- What it does: ties the heads of two parallel launch arms on a ship's stern, so that a sideways load on one is shared by the other.
- Datum: the ship's middle plane.
- Seats: narrow steel faces, 20 mm wide along the bar, centred 1,250 and 1,340 mm to each side. All four lie in one plane.
- Each seat has two M12 threads, 60 mm either side of the bar's axis.
- Load: 10 kN along the bar, pull or push, as the ship rolls.
- It must come off with hand tools when an arm is removed.
- Salt spray, −10 to 45 °C.
- Two a year.

A tube resists the push without buckling, but the seats want a flat end with screws 120 mm apart. Pressing the ends of one tube flat gives both, with no end plates to weld. They must be pressed at red heat, about 900 °C: bent cold, 6 mm of S355 wants an inside radius of about 10 mm, and these folds have none, so they would crack.

The screw spacing sets the tube. A 130 × 6 mm tube flattens to π × 124 / 2 + 6 = 201 mm wide, which leaves 40 mm outside each screw's axis. The load would allow far less: as a 2.5 m strut its Euler load is near 1,500 kN.

Each flat is 250 mm long and 12 mm thick, two walls pressed together. It covers both seats and then opens into the round over 156 mm. Across two 13.5 mm holes the load gives 10 kN / (174 × 12) = 5 MPa.

The bar is 2,760 mm long, 40 mm past the outer screws. The eight holes are drilled after pressing, so the press cannot distort them. Drilled to fixed sizes, they could still miss their threads: they give an M12 screw 0.75 mm each way, and the heads of two welded arms 2.5 m apart can stray by several millimetres. So once both arms are set up, the bar is pressed against pointed screws in the seats' threads, and drilled where they mark it. Each bar then fits only its own pair of arms, and a new arm wants a new bar. S355 is cheap and takes paint. But paint does not reach the inside, and the seam between the pressed walls comes out at both ends and in all eight holes. Left open, it would let salt water creep in and rust the tube from within. So the seam is welded shut across each end before painting, but after drilling, while the holes still let the hot air out. The screws are set in elastic sealant that fills their holes. A spanner still turns them out, and the sealant is renewed whenever the bar goes back on.

The part in build123d (millimetres):

```python
"""Upper bar. Z runs along it from one end, so the ship's middle plane lies at z = 1380. The seats meet its face at y = -6."""

import math
from build123d import *

CLEAR = {3: 3.4, 4: 4.5, 6: 6.6, 8: 9, 10: 11, 12: 13.5, 16: 17.5, 20: 22, 30: 33}
BAR = 130
BAR_WALL = 6
BAR_L = 2760
BAR_FLAT = 250
BAR_SEATS, BAR_BOLT = (40, 130), 60  # from the bar's ends, and from its middle line


def rounded_path(corners, closed):
    """Lines through corners (x, y), and an arc at each corner (x, y, radius)."""
    spots, turns = [Vector(c[0], c[1]) for c in corners], []
    for k, (corner, at) in enumerate(zip(corners, spots)):
        if len(corner) < 3:
            turns.append([at])
            continue
        back, on = (spots[k - 1] - at).normalized(), (spots[(k + 1) % len(spots)] - at).normalized()
        half, r = math.radians(back.get_angle(on)) / 2, corner[2]
        turns.append([at + back * (r / math.tan(half)), at + (back + on).normalized() * (r / math.sin(half) - r), at + on * (r / math.tan(half))])
    edges = []
    for k, turn in enumerate(turns):
        if len(turn) == 3:
            edges.append(Edge.make_three_point_arc(*turn))
        following = turns[(k + 1) % len(turns)][0]
        if (closed or k + 1 < len(turns)) and (following - turn[-1]).length > 1e-6:
            edges.append(Edge.make_line(turn[-1], following))
    return Wire(edges)


def filled(wire):
    face = Face(wire)
    return face if face.normal_at().Z > 0 else -face


def outline(*corners):
    return filled(rounded_path(corners, True))


def oblong(w, h, r=0, at=(0, 0)):
    return outline(*[(at[0] + i * w / 2, at[1] + j * h / 2, *([r] if r else [])) for i, j in ((-1, -1), (1, -1), (1, 1), (-1, 1))])


def half_section(*corners):
    """The face that is revolved about Z, from corners (radius, z)."""
    return Plane.XZ * outline(*corners)


def spun(*corners):
    return Solid.revolve(half_section(*corners), 360, Axis.Z)


def drilled(d, depth):
    return spun((0, 2), (d / 2, 2), (d / 2, -depth), (0, -depth))


BAR_HOLES = [(x, y) for x in (-BAR_BOLT, BAR_BOLT) for y in BAR_SEATS]  # nominal places: each bar is marked off from its own seats

# The flats are solid here; their seam is welded shut across each end
flat, taper = math.pi * (BAR - BAR_WALL) / 2 + BAR_WALL, 1.2 * BAR
with BuildPart() as part:
    for less, mode in ((0, Mode.ADD), (2 * BAR_WALL, Mode.SUBTRACT)):
        thin, full = 2 * BAR_WALL - less + 0.02, BAR - less
        rows = [(BAR_FLAT, flat - less, thin), (BAR_FLAT + taper, full + 0.02, full)]
        rows = [(0, flat, thin)] * (not less) + rows
        rows += [(BAR_L - z, w, h) for z, w, h in rows[::-1]]
        loft([Pos(0, 0, z) * oblong(w, h, h / 2) for z, w, h in rows], ruled=True, mode=mode)
    add([Pos(x, BAR_WALL, z) * Rot(-90, 0, 0) * drilled(CLEAR[12], 2 * BAR_WALL + 2) for x, y in BAR_HOLES for z in (y, BAR_L - y)], mode=Mode.SUBTRACT)

result = part.part
```
